Five lamps and cameras on each underwater vehicle need a holder, 30 a year. The lamp is an anodised aluminium cylinder, 46 mm in diameter, about 0.5 kg with its plug. Its front bezel is 56 mm across and mustn't touch the panel behind the holder.

The holder is fixed to a plastic panel by a single M8 screw that comes through from the far side and stands out 9 mm. The screw's line meets the lamp's axis at a right angle. On two of the five the screw's head is open to a key; on the three at the stern the vehicle's float lies over it. On deck, the crew should be able to swing the lamp about that screw to aim it, and to take the lamp out with one hex key while the holder stays put. Sea water, 1,000 m, occasional knocks.

A split ring on a short neck meets both wishes on two of the five: the M8 screw sets the aim, and one M6 screw frees the lamp. The three at the stern can't be aimed on deck, as the float covers their M8 screws. The float's designer is asked for a 12 mm hole through float and fairing above each of these heads, for a long 6 mm key; until the holes are there, these three keep the aim they are built with. Aluminium 6061-T6, hard anodised, matches the lamp's metal, so the pair doesn't corrode each other.

- **Ring:** 46 mm bore, 7 mm wall, 24 mm long, with a 2 mm saw slit.
- **Ears:** on the side away from the panel, where a key reaches them. The M6 screw passes freely through one and threads into the other.
- **Foot:** 30 mm wide and 42 mm from the lamp's axis. The bezel, 28 mm in radius, stays 14 mm off the panel.
- **Thread:** M8, 11 mm deep for a screw that enters 9. Its core hole, 14.75 mm deep, ends 4.25 mm short of the bore; the drill's point goes 2 mm further and leaves 2.2 mm. With thread and hole 2 mm deeper, a skin of only 0.2 mm would be left over the lamp's coating.

The whole profile is milled from 24 mm plate in one setting, with 4.5 mm radii where ears and neck join the ring.

CAD program (FreeCAD, mm):

```python
"""Lamp clamp."""

import math
import FreeCAD as App
import Part
from FreeCAD import Vector

PITCH = {3: 0.5, 4: 0.7, 5: 0.8, 6: 1.0, 8: 1.25, 10: 1.5, 12: 1.75}
CLEAR = {3: 3.4, 4: 4.5, 5: 5.5, 6: 6.6, 8: 9, 10: 11}  # ISO 273 medium
LAMP_CLAMP = dict(bore=46, wall=7, foot=42, wide=30, thick=24, holes=(0,))
UP = Vector(0, 0, 1)
AHEAD = Vector(1, 0, 0)
TO_PORT = Vector(0, 1, 0)


def drill(shape, d, depth, way, *places):
    """Drills from each place, against way."""
    for place in places:
        shape = shape.cut(Part.makeCylinder(d / 2, depth, place, way * -1))
    return shape


def tap(shape, d, depth, way, *places):
    """A blind thread, with its core hole three pitches deeper."""
    pitch = PITCH[d]
    shape = drill(shape, d, depth, way, *places)
    return drill(shape, round(d - pitch + 0.01, 1), depth + 3 * pitch, way, *places)


EAR_X, EAR_L, SLIT = 11, 15, 2


def clamp_screw(bore, wall):
    """The seat of the screw across a clamp's slit."""
    return Vector(EAR_X, -(bore / 2 + wall + 6), 0)


def slit_ring(shape, bore, wall, thick):
    """Bores and slits a ring, and drills its ears."""
    shape = drill(shape, bore, thick, UP, Vector(0, 0, thick / 2))
    length = 2 * (wall + EAR_L)
    corner = Vector(-SLIT / 2, -bore / 2 - wall - length / 2, -thick / 2)
    shape = shape.cut(Part.makeBox(SLIT, length, thick, corner))
    shape = drill(shape, CLEAR[6], EAR_X, AHEAD, clamp_screw(bore, wall))
    return drill(shape, 6, 2 * EAR_X, AHEAD, clamp_screw(bore, wall))


def corner_arc(radius, x, side, r):
    """Start, middle and end of the fillet from the flank at x to the ring; side is 1 above, -1 below."""
    center = Vector(x + r, side * math.sqrt((radius + r) ** 2 - (x + r) ** 2), 0)
    on_flank = Vector(x, center.y, 0)
    on_ring = center * (radius / (radius + r))
    inward = (on_flank - center) + (on_ring - center)
    return on_flank, center + inward * (r / inward.Length), on_ring


def ring_blank(bore, wall, foot, wide):
    """Ring, ears below and a neck up to the foot."""
    radius = bore / 2 + wall
    bottom = -(radius + EAR_L - 2)
    neck = corner_arc(radius, wide / 2, 1, 4.5)
    ear = corner_arc(radius, EAR_X, -1, 4.5)
    foot_corner = Vector(wide / 2, foot, 0)
    ear_corner = Vector(EAR_X, bottom, 0)
    right = [
        Part.LineSegment(foot_corner, neck[0]).toShape(),
        Part.Arc(*neck).toShape(),
        Part.Arc(neck[2], Vector(radius, 0, 0), ear[2]).toShape(),
        Part.Arc(ear[2], ear[1], ear[0]).toShape(),
        Part.LineSegment(ear[0], ear_corner).toShape(),
    ]
    left = [e.mirror(Vector(0, 0, 0), Vector(1, 0, 0)) for e in reversed(right)]
    ear_end = Part.LineSegment(ear_corner, Vector(-EAR_X, bottom, 0)).toShape()
    foot_end = Part.LineSegment(Vector(-wide / 2, foot, 0), foot_corner).toShape()
    return Part.Face(Part.Wire(right + [ear_end] + left + [foot_end]))


def clamp(bore, wall, foot, wide, thick, holes):
    blank = ring_blank(bore, wall, foot, wide).translated(Vector(0, 0, -thick / 2))
    part = blank.extrude(Vector(0, 0, thick))
    part = slit_ring(part, bore, wall, thick)
    part = tap(part, 8, min(15, foot - bore / 2 - 8), TO_PORT, *[Vector(u, foot, 0) for u in holes])  # leaves 2.2 between the drill's point and the bore
    return part.removeSplitter()


result = clamp(**LAMP_CLAMP)
Part.show(result)
```
